- Holds a clear inspection lid over a strainer, so that the farmer can see dirt and clean it without tools.
- Datum: the end face of the strainer's pipe, which has a 48 x 2 mm right-hand thread, 12 mm long.
- On that face lie a gasket, 1.7 mm when squeezed, and the lid: 3 mm thick and 45.5 mm across.
- As much of the lid as possible should stay visible.
- Load: hand tightening only; the liquid is at a pump's suction.
- Wet gloves, pesticide, fertiliser, mud.
- 2,000 a year.

The nut has to press the lid's edge and leave its middle open. A 3 mm lip with a 41 mm opening overlaps the lid by 2.25 mm all round, and the strainer stays in view.

It is moulded in polypropylene for the chemicals. The bore comes out of the tool plain and tapered, and is then bored and threaded, which avoids an unscrewing core for 2,000 pieces. The thread runs 11.5 mm from the mouth. Above it, 3.5 mm of smooth bore at 45.8 mm centres the lid and lets it turn freely while the nut is tightened.

With gasket and lid in place the nut reaches 10.3 mm down the pipe, five turns of thread. It is 18 mm long and 60 mm across its 20 ribs, enough for a wet glove. At least 3 mm of wall remains outside the thread.

The part in FreeCAD (millimetres):

```python
"""Lid nut. z = 0 is its mouth, which lies 10.3 mm down the pipe from the end face when tightened; z points out of the pipe, toward the lip."""

import FreeCAD as App
import Part
from FreeCAD import Vector
from math import radians, tan

DRAFT = 0.7
UNION_PITCH = 2
UNION_D = 48
UNION_BORE = 41
NUT_D = 60
LID_NUT_L = 18
Z = Vector(0, 0, 1)


def slope(angle):
    return tan(radians(angle))


def thread_core(d, pitch):
    return round(d - 1.08 * pitch, 1)


def grip_ribs(count, r0, r1, width, height):
    """Ribs around the z axis, narrowing by the draft as they rise from z = 0."""
    inset = height * slope(DRAFT)
    w = width / 2
    # A wedge narrows along y, so it is stood up along z
    rib = Part.makeWedge(r0, 0, -w, -w + inset, r0 + inset,
                         r1, height, w, w - inset, r1 - inset)
    rib.rotate(Vector(0, 0, 0), Vector(1, 0, 0), 90)
    return [rib.rotated(Vector(0, 0, 0), Z, 360 * k / count) for k in range(count)]


def nut_bore(d, pitch, floor, threaded):
    """From the floor to the mouth: bored and threaded so far."""
    core = thread_core(d, pitch) / 2
    return [Part.makeCylinder(core, floor), Part.makeCylinder(d / 2, threaded)]


LID_THREAD = LID_NUT_L - 6.5


def ring_nut(bore, d, length, ribs):
    """A ribbed hand nut round that bore."""
    r = d / 2 - 2.5
    body = Part.makeCone(r, r - length * slope(DRAFT), length)
    for cylinder in bore:
        body = body.cut(cylinder)
    nut = body.fuse(grip_ribs(ribs, r - 1, d / 2, d / 24 + 1, length - 1))
    return nut.removeSplitter()


result = ring_nut(
    [Part.makeCylinder(UNION_BORE / 2, LID_NUT_L),
     *nut_bore(UNION_D, UNION_PITCH, LID_NUT_L - 3, LID_THREAD)],
    NUT_D, LID_NUT_L, 20)
Part.show(result)
```
